The cutting head of a saw swings up and down through 45° on this part. It joins four bores in line, all reamed to 16 mm.

Measured from the front face of the head's front boss:
- 0 to 17.5 mm: front boss, moves with the head
- 17.7 to 37.8 mm: fixed ear
- 157 to 177 mm: fixed ear
- 177.2 to 215 mm: rear arm, moves with the head; it has an M8 set screw pointing at the axis at 193 mm

Further requirements:
- The part must turn with the head, so that wear falls in the fixed ears. It must not creep out.
- It goes in from the rear, once the head stands on the ears.
- Allow 1,000 N across it.
- Play here shows as a crooked cut.
- 1,200 a year, used indoors among chips.

Play matters more than strength here. Even with all 1,000 N on one ear, the pressure is 1,000 / (20 x 16) = 3.1 MPa. The diameter follows the bores, and the tolerance does the work: the rod is 15.96 mm, a running clearance of 0.04 mm.

C45 bright bar ground centreless gives that size evenly over the whole length, with no steps to turn. The rod is 214 mm long. It ends flush with the rear arm and 1 mm inside the front boss, so nothing sticks out.

A flat 1 mm deep and 12 mm long lies under the set screw. The screw then holds the rod against turning and against sliding, and any burr it raises stays below the round, so the rod can be drawn out again. Both ends have a 1 mm chamfer to find the next bore during assembly.

CAD program (CadQuery, mm):

```python
"""Pivot rod. Z runs along it to the rear; z = 0 lies 53 mm behind the front face of the head's front boss."""

import cadquery as cq

PIVOT_D = 16
WING_OUT = -51
PIVOT_ARM_Y = 150
PIVOT_ARM_T = 12
PIVOT_ROD = (PIVOT_D - 0.04, WING_OUT - 1, PIVOT_ARM_Y + PIVOT_ARM_T)  # d, from, to
PIVOT_FLAT = ((PIVOT_D / 2 - 1, PIVOT_D), (-16, 16), (134, 146))  # x, y, z

d, z0, z1 = PIVOT_ROD
rod = (
    cq.Workplane("XY", origin=(0, 0, z0))
    .circle(d / 2)
    .extrude(z1 - z0)
    .faces("<Z or >Z")
    .edges()
    .chamfer(1)
)

x, y, z = PIVOT_FLAT
flat = cq.Workplane("XY", origin=(x[0], y[0], z[0])).box(
    x[1] - x[0], y[1] - y[0], z[1] - z[0], centered=False
)

result = rod.cut(flat)
```
